Two enclosures sit side by side on a steel post behind a robot's base, one for motor plugs and one for a resolver board, and a single design should serve both, 600 a year, in dusty halls at IP64. From its centre, the post allows 105 mm each way. Round that centre it has four M6 threads to hold the box, 90 mm apart across and 152 mm lengthwise, and leads enter through a 50 mm hole 52 mm toward one end. The board measures 140 x 84 mm, with fixing holes 128 x 72 mm apart. From the outer side must plug in a rectangular connector, which needs an 86 x 35 mm opening and M4 screws 103 x 32 mm apart, and a round one with an M20 thread; an M6 earth lug goes inside.

So many fixings at different heights suit a casting: folded sheet would need a welded boss for each. At 600 a year a sand pattern pays, where a die would hardly. A356 with 6 mm walls holds the M4 threads, and a thicker boss inside takes the M20.

The box is 180 x 190 x 100 mm, inside the post's limits. Its walls lean 1° to leave the sand, so the connector side has a raised square seat. That seat runs up to the rim: ended just above the connectors, 24 mm short of it, the seat would stand 0.4 mm proud of the wall above and tear the sand as the pattern is lifted out. A square face 72 mm high would still drag, so the pattern gives the seat the walls' lean and at least 2 mm to spare, and the seat is then milled square. The M20 boss overhangs the room, so a core has to form the inside. Four 10 mm high bosses lift the board off the floor, and a taller one takes the earth screw. The box with the plugs simply leaves the board's bosses empty.

The rim is faced and gets a groove 2.6 mm wide and 1.5 mm deep. It squeezes a 2 mm cord by a quarter, and passes inside the four M5 lid screws, so their holes lie outside the seal. The four M6 screws that hold the box pass through its floor inside the seal, though, so their heads are laid in sealant: with their 6.6 mm holes left open, the box would miss IP64.

The model, in CadQuery:

```python
"""Junction box."""

import math
import cadquery as cq

W, H, D, WALL = 180, 190, 100, 6
SCREWS = [(x, y) for x in (-45, 45) for y in (-76, 76)]
CORNERS = [(x, y) for x in (-79, 79) for y in (-84, 84)]
WAY, WAY_D = (0, -52), 50
SOCKET, PLUG, EARTH = (-22, 52), (52, 52), (58, -50)
BOSS = 22
PAD = (-81, 28, 72, 100)
SPARE = 2
GROOVE_LAND, GROOVE_W, GROOVE_DEPTH = 1.7, 2.6, 1.5
SOCKET_SCREWS = [(x, y) for x in (-51.5, 51.5) for y in (-16, 16)]  # housing size 16B
BOARD_Y, BOARD_Z = 22, 16
BOARD_HOLES = [(x, BOARD_Y + y) for x in (-64, 64) for y in (-36, 36)]
PITCH = {3: 0.5, 5: 0.8, 6: 1}
CLEAR = {6: 6.6}
DRAFT = 1  # degrees, on the walls that a pattern forms


def oblong(w, h, r):
    return cq.Sketch().rect(w, h).vertices().fillet(r)


def rounds(d, a, b, points):
    return cq.Workplane("XY", origin=(0, 0, a)).pushPoints(points).circle(d / 2).extrude(b - a)


def end_rounds(d, a, b, points):
    return cq.Workplane("YZ", origin=(a, 0, 0)).pushPoints(points).circle(d / 2).extrude(b - a)


def tapped(m, face, end, points):
    """Blind threads, drilled three pitches deeper."""
    return rounds(m, face, end, points).union(rounds(m - PITCH[m], face, end - 3 * PITCH[m], points))


def junction_box_casting():
    x = W / 2
    y0, z0, y1, z1 = PAD
    spread = 2 * (z1 - z0) * math.tan(math.radians(DRAFT))
    body = (
        cq.Workplane("XY", origin=(0, 0, D))
        .placeSketch(oblong(W, H, 11))
        .extrude(-D, taper=DRAFT)
        .faces("<Z")
        .edges()
        .fillet(3)
    )
    # seat for the sockets, up to the rim, with metal to spare
    seat = (
        cq.Workplane("XY", origin=(x + (SPARE - 4) / 2, (y0 + y1) / 2, z1))
        .rect(4 + SPARE + spread, y1 - y0 + spread)
        .extrude(z0 - z1, taper=DRAFT)
    )
    room = (
        cq.Workplane("XY", origin=(0, 0, D))
        .placeSketch(oblong(W - 2 * WALL, H - 2 * WALL, 5))
        .extrude(WALL - D, taper=DRAFT)
    )
    socket_window = (
        cq.Workplane("YZ", origin=(x - WALL - 2, *SOCKET))
        .placeSketch(oblong(86, 35, 5))
        .extrude(2 * WALL + 2)
    )
    return (
        body.union(seat)
        .cut(room)
        .union(rounds(17, WALL, D, CORNERS))
        .union(end_rounds(32, x - 13, x - 1, [PLUG]))
        .union(rounds(16, WALL, BOSS, [EARTH]))
        .union(rounds(10, WALL, BOARD_Z, BOARD_HOLES))
        .cut(rounds(WAY_D, 0, WALL, [WAY]))
        .cut(socket_window)
    )


def lid_groove(out):
    """The box's room, grown outward: the groove passes inside the lid's screws."""
    x, y = W / 2 - WALL, H / 2 - WALL
    cx, cy = CORNERS[-1]
    r = 9
    u = cx - math.sqrt(r**2 - (y - cy) ** 2)
    v = cy - math.sqrt(r**2 - (x - cx) ** 2)
    mx, my = cx - r / math.sqrt(2), cy - r / math.sqrt(2)
    return (
        cq.Workplane("XY", origin=(0, 0, D - GROOVE_DEPTH))
        .moveTo(-u, -y)
        .lineTo(u, -y)
        .threePointArc((mx, -my), (x, -v))
        .lineTo(x, v)
        .threePointArc((mx, my), (u, y))
        .lineTo(-u, y)
        .threePointArc((-mx, my), (-x, v))
        .lineTo(-x, -v)
        .threePointArc((-mx, -my), (-u, -y))
        .close()
        .offset2D(out)
        .extrude(GROOVE_DEPTH)
    )


# the seat is milled square
milling = cq.Workplane("XY").box(5, PAD[2] - PAD[0] + 4, D + 2, centered=False).translate((W / 2, PAD[0] - 2, 0))
socket_screws = [(SOCKET[0] + x, SOCKET[1] + y) for x, y in SOCKET_SCREWS]

result = (
    junction_box_casting()
    .cut(milling)
    .cut(lid_groove(GROOVE_LAND + GROOVE_W).cut(lid_groove(GROOVE_LAND)))
    .cut(tapped(6, BOSS, BOSS - 12, [EARTH]))
    .cut(rounds(CLEAR[6], 0, WALL, SCREWS))  # inside the lid's seal: the screws' heads are laid in sealant
    .cut(tapped(5, D, D - 12, CORNERS))
    .cut(tapped(3, BOARD_Z, BOARD_Z - 8, BOARD_HOLES))
    .cut(end_rounds(4, W / 2 - WALL - 2, W / 2, socket_screws))
    .cut(end_rounds(20, W / 2 - 13, W / 2, [PLUG]))
)
```
